The last joint of a prosthetic finger is driven by a bar that passes close over the joint before it. Datum: axis of that middle joint, finger straight, x towards the tip, z to the back.

- Pins: (4.8, 3.1) on the segment behind, (26.4, -8.1) on the last one. Hardened 2 mm m6 dowels, 6 mm long, in lugs with 2.1 mm holes.
- Slots for the bar are 1.9 mm wide.
- A coil spring 7.0 mm in diameter surrounds the middle joint's axis, in the bar's path.
- At full bend, 97° in the middle joint, the straight line between the pins passes only 2.5 mm from that axis, 5.1 mm along from the first pin.
- Pull: 233 N, from 66 N on the fingertip.
- Washing, sweat, occasional oil.
- Quantity: 500 a year.

A straight bar does not fit. At full bend its centre line would pass 2.5 mm from the joint's axis, inside the spring's 3.5 mm radius. So the bar has a knee near its first eye that lifts the centre line by about 2.4 mm. With a shank 2.2 mm wide, the edge then clears the coils by about a quarter of a millimetre.

The knee costs strength, because the pull now bends the bar: 233 × 2.4 = 559 N mm on a section modulus of 1.5 × 2.2² / 6 = 1.21 mm³ gives 462 MPa in a straight bar. The knee is rounded to 4 mm on the centre line, and so tight a curve raises this by about 22% at its inner edge, to 564 MPa. The pull itself adds 71. Hard 301 strip, which yields at about 965 MPa, carries these 635 MPa.

The eyes are 24.4 mm apart and drilled together in a jig, since their distance sets the joint's angle. At 1.98 mm they grip the dowels, which turn in the lugs. The 1.5 mm thickness leaves 0.2 mm each side in the slots.

CAD program (OpenSCAD, mm):

```openscad
// Short link, lying flat on z = 0: first eye at the origin, X toward the second eye, Y toward the finger's back.

$fn = 96;
eps = 0.01;

MIDDLE_L = 25;
NOSE_PIN = [5.7, 33];
DISTAL_PIN = [8.2, -80];
PIN_PRESS_D = 1.98;
LINK_T = 1.5;
LINK_EYE_R = 2;
SHORT_LINK_W = 2.2;
KNEE = [4, 2.5];  // takes the short link over the middle joint's spring
KNEE_R = 4;

function polar(radius, angle, x = 0) = [x + radius * cos(angle), radius * sin(angle)];

function link_length(length, anchor, crank) =
    norm(polar(crank[0], crank[1], length) - polar(anchor[0], anchor[1]));

SHORT_LINK_L = link_length(MIDDLE_L, NOSE_PIN, DISTAL_PIN);

module link(length) {
    difference() {
        linear_extrude(LINK_T)
            union() {
                children();
                for (x = [0, length])
                    translate([x, 0]) circle(LINK_EYE_R);
            }
        for (x = [0, length])
            translate([x, 0, -eps])
                cylinder(d = PIN_PRESS_D, h = LINK_T + 2 * eps);
    }
}

// A bar of constant width from the origin over the knee to [length, 0]
module shank(length, width) {
    // directions square to the two legs
    n1 = 90 + atan2(KNEE[1], KNEE[0]);
    n2 = 90 + atan2(-KNEE[1], length - KNEE[0]);
    center = KNEE - polar(KNEE_R / cos((n1 - n2) / 2), (n1 + n2) / 2);
    steps = 16;

    polygon(concat(
        [polar(width / 2, n1)],
        [for (i = [0 : steps])
            center + polar(KNEE_R + width / 2, n1 + (n2 - n1) * i / steps)],
        [polar(width / 2, n2, length), polar(-width / 2, n2, length)],
        [for (i = [steps : -1 : 0])
            center + polar(KNEE_R - width / 2, n1 + (n2 - n1) * i / steps)],
        [polar(-width / 2, n1)]
    ));
}

link(SHORT_LINK_L)
    shank(SHORT_LINK_L, SHORT_LINK_W);
```
